- In a milling spindle, disc springs behind the shaft pull the tool in. This part passes their force to the shaft's end.
- Datum: the shaft's tail face. The tail is threaded M24, with a 1 mm chamfer and a 12.1 mm bore. A pulley nut ends 8 mm ahead of the face.
- Discs: 50 mm outside, 20.4 inside. The stack starts 5 mm behind the face, and its first disc presses with its outer rim.
- Inside the discs runs a 20.2 mm sleeve. At each release it comes forward to 0.5 mm from the tail face.
- Force: 3.7 kN with a tool clamped, 4.6 kN released, through 500,000 changes.
- Everything turns together at up to 4,000 rpm, so the discs must stay central.
- 300 a year.

The discs push at nearly 50 mm diameter, but the shaft can support only a small ring inside 22 mm. The seat is therefore bent like a dish, and needs depth more than width.

It is 52 mm across, just over the discs. A 5 mm floor lies behind the tail face, and a collar reaches 5.5 mm forward over the tail. From the collar's bore outward the full 10.5 mm resists bending. The collar, bored 24.1, also centres the seat on the shaft, and stays 2.5 mm clear of the pulley nut.

The floor has a 20.5 mm hole, because the sleeve enters it by 4.5 mm at each release. What remains to bear on the tail is a ring from 20.5 to 22 mm: 4,600 N / 50 mm² = 92 MPa.

That pressure and the discs' moving rim call for a hard skin on a tough core, so it is turned from 42CrMo4 and nitrided, then blackened.

CAD program (FreeCAD, mm):

```python
"""Spring seat."""

import FreeCAD as App
import Part
from FreeCAD import Vector

TAIL_D = 24
SEAT_T = 5
DISC = (50, 20.4, 2)

SLEEVE_D = DISC[1] - 0.2

FRONT = -5.5
outer_r = (DISC[0] + 2) / 2
tail_r = (TAIL_D + 0.1) / 2
sleeve_r = (SLEEVE_D + 0.3) / 2

# Half section: up the stepped bore, then down the outside
points = [
    Vector(tail_r + 0.4, 0, FRONT),
    Vector(tail_r, 0, FRONT + 0.4),
    Vector(tail_r, 0, 0),
    Vector(sleeve_r, 0, 0),
    Vector(sleeve_r, 0, SEAT_T - 0.4),
    Vector(sleeve_r + 0.4, 0, SEAT_T),
    Vector(outer_r - 0.4, 0, SEAT_T),
    Vector(outer_r, 0, SEAT_T - 0.4),
    Vector(outer_r, 0, FRONT + 0.5),
    Vector(outer_r - 0.5, 0, FRONT),
]
profile = Part.Face(Part.makePolygon(points + points[:1]))

result = profile.revolve(Vector(0, 0, 0), Vector(0, 0, 1), 360)
Part.show(result)
```
